Please draw a free-running wheel for the landing gear of a 53 g toy aircraft. There are three on each, so 300,000 a year.

It turns on a fixed steel pin, 1.5 mm in diameter, whose axis lies 6 mm above the floor. The fork's cheeks are 3.4 mm apart at the pin, and its roof is 10.6 mm above the axis. Nobody will oil it. It rolls on tables and floors when a child pushes the aircraft along, and a hard landing puts 5.2 N on it. Every tenth of a gram counts in flight, and the wheel should fit either way round.

Running dry on steel suits PP, which is also light and cheap to injection mould. The axis height sets the diameter at 12 mm. A width of 2.8 mm leaves 0.3 mm to each cheek.

The bore is 1.74 mm, 0.24 more than the pin, so the wheel turns freely even with some shrinkage. Over the full width a hard landing presses the bore with only 5.2/(1.5 × 2.8) = 1.2 MPa.

Between hub and rim the section drops to a 1 mm web. The two recesses save π × (4.6² - 2.1²) × 1.8 × 0.9/1000 = 0.09 g a wheel. Hub, web and rim are all 1.0 to 1.4 mm thick, so they cool evenly. The tread's corners are rounded to 1 mm. The wheel is parted in its middle plane and is the same from both sides.

The part in FreeCAD (millimetres):

```python
"""Wheel, drawn lying flat: z is its axis, and the origin is its centre, 6 mm above the floor when fitted."""

import FreeCAD as App
import Part
from FreeCAD import Vector

WHEEL_D = 12
WHEEL_W = 2.8
AXLE_D = 1.5

radius, half, bore = WHEEL_D / 2, WHEEL_W / 2, AXLE_D / 2 + 0.12
side = [(bore, half), (1.9, half), (2.1, 0.5), (radius - 1.4, 0.5), (radius - 1.2, half), (radius, half)]
outline = [Vector(r, 0, z) for r, z in side + [(r, -z) for r, z in side[::-1]]]
profile = Part.Face(Part.makePolygon(outline + outline[:1]))
wheel = profile.revolve(Vector(0, 0, 0), Vector(0, 0, 1), 360)

# the two outer edges of the tread
rims = [e for e in wheel.Edges if isinstance(e.Curve, Part.Circle) and abs(e.Curve.Radius - radius) < 1e-4]
wheel = wheel.makeFillet(1, rims)

result = wheel
Part.show(result)
```
